This is the fixed half of a hand latch on a folding drone: it holds the cross pin at the end of the latch's link, 9.95 mm thick and 28 mm long, against a pull of 950 N, 1300 N at its peak. Take the origin on the flat seat below the shut pin, whose axis is 14 mm up, with the pull toward -x, tilted 4° away from the seat once the latch is shut, and z along the pin; the seat offers M4 threads at x ±10, z ±15 and a 5 mm pin hole at x 13, z 0. An 8 mm hexagon link leaves the pin's middle toward -x, a 12.5 mm spring stack lies behind it, and a safety catch must hook under an edge at x 21 to 23, with the top of its hook 4.3 mm above the seat. The shut lever's two side walls must land on the part 5 mm above the seat, at x -2 to 2 and z ±16 to ±19; 8,000 a year, used in rain and dust.

The pin must drop in easily and then not climb out. Two hooks, one each side of the link, have 10 mm cradles that reach 14° round over the pin, so the pull itself keeps it seated. Between them a 13 mm way is free for the link.

At the peak each hook takes 650 N. Two millimetres below the pin's axis it is 5.2 mm thick and about 4.2 mm wide, which gives some 70 MPa; it thickens from there to its root.

The base is a 5 mm plate with four M4 screws. They only hold it down: a 5 mm spring pin takes the sliding force, so the screws needn't grip by friction. A lip at the rear serves the catch, and the plate's top beside the hooks stops the shut lever.

I die-cast it in A380, because hooks and lip come free with the shape. The cradles are milled in one line afterwards, so that both hooks share the load.

The model, in CadQuery:

```python
"""Keeper. The milled cradles fit the link's head and reach 14 degrees round over it, so the pull keeps it seated.

The brief's origin lies at (32, -14, 0) here; y points away from the seat."""

import cadquery as cq

head_pin = (32, 0)
latch_pin_d = 10
link_way = 6.5
keeper_seat, keeper_top, hook_top, hook_side = -14, -9, 1.2, 11.2
keeper_front, keeper_rear, keeper_half = 17, 51, 21
keeper_screws = [(x, z) for x in (22, 42) for z in (-15, 15)]
keeper_pin_at, keeper_pin_d = 45, 5  # takes the link's pull off the screws
CLEARANCE = {3: 3.4, 4: 4.5, 5: 5.5, 6: 6.6}

latch_pin_shank = latch_pin_d - 0.05
keeper_lip = (55, -9.3)
keeper_bridge, cradle_x = 36, head_pin[0] + (latch_pin_d - latch_pin_shank) / 2
hook_face = head_pin[0] - latch_pin_d / 2

base = (
    cq.Workplane("ZX", origin=((keeper_front + keeper_rear) / 2, keeper_seat, 0))
    .placeSketch(cq.Sketch().rect(2 * keeper_half, keeper_rear - keeper_front).vertices().fillet(4))
    .extrude(keeper_top - keeper_seat, taper=3)
)

lip = (
    cq.Workplane("XY")
    .polyline([
        (keeper_bridge + 5, keeper_seat),
        (keeper_rear, keeper_seat),
        (keeper_rear + 0.4, keeper_lip[1]),
        (keeper_lip[0], keeper_lip[1]),
        (keeper_lip[0] - 0.1, -7.9),
        (keeper_lip[0] - 2.2, -5.8),
        (keeper_rear, -5.8),
        (keeper_rear - 2.5, -7.5),
        (keeper_bridge + 9, -7.5),
        (keeper_bridge + 5, keeper_top),
    ])
    .close()
    .extrude(9, both=True)
    .intersect(cq.Workplane("ZX", origin=(35, keeper_seat, 0)).rect(18, 70).extrude(10, taper=3))
)

# the link's way
way = (
    cq.Workplane("XY")
    .polyline([
        (0, keeper_seat),
        (keeper_bridge - 4, keeper_seat),
        (keeper_bridge - 3.9, keeper_seat + 1),
        (keeper_bridge + 4, keeper_top),
        (0, keeper_top),
    ])
    .close()
    .extrude(9, both=True)
    .intersect(
        cq.Workplane("ZX", origin=(35, keeper_seat, 0))
        .rect(2 * (link_way - 0.2), 70)
        .extrude(6, taper=-2)
    )
)

hook = (
    cq.Workplane("XY")
    .polyline([
        (keeper_front + 0.3, keeper_top),
        (head_pin[0] + 5, keeper_top),
        (head_pin[0] + 3.5, -latch_pin_d / 2 - 0.1),
        (head_pin[0] + 0.5, 0.1 - latch_pin_d / 2),
        (head_pin[0] - 1, 0.5 - latch_pin_d / 2),
        (hook_face + 1.2, -2),
        (hook_face + 0.8, hook_top),
        (hook_face - 2.5, hook_top),
    ])
    .close()
    .extrude(20, both=True)
    .intersect(
        cq.Workplane("ZX", origin=(35, keeper_top, (link_way + hook_side) / 2))
        .rect(hook_side - link_way, 70)
        .extrude(12, taper=2)
    )
)

screw_holes = (
    cq.Workplane("XZ", origin=(0, keeper_top, 0))
    .pushPoints(keeper_screws)
    .circle((CLEARANCE[4] + 0.2) / 2)
    .extrude(5, taper=2)
)

cradle = (
    cq.Workplane("XY", origin=(cradle_x, 0, 0))
    .circle(latch_pin_d / 2)
    .extrude(keeper_half, both=True)
)

pin_hole = (
    cq.Workplane("ZX", origin=(keeper_pin_at, keeper_seat, 0))
    .circle(keeper_pin_d / 2)
    .extrude(8)
)

result = (
    base.union(lip)
    .cut(way)
    .union(hook)
    .union(hook.mirror("XY"))
    .cut(screw_holes)
    .cut(cradle)
    .cut(pin_hole)
)
```
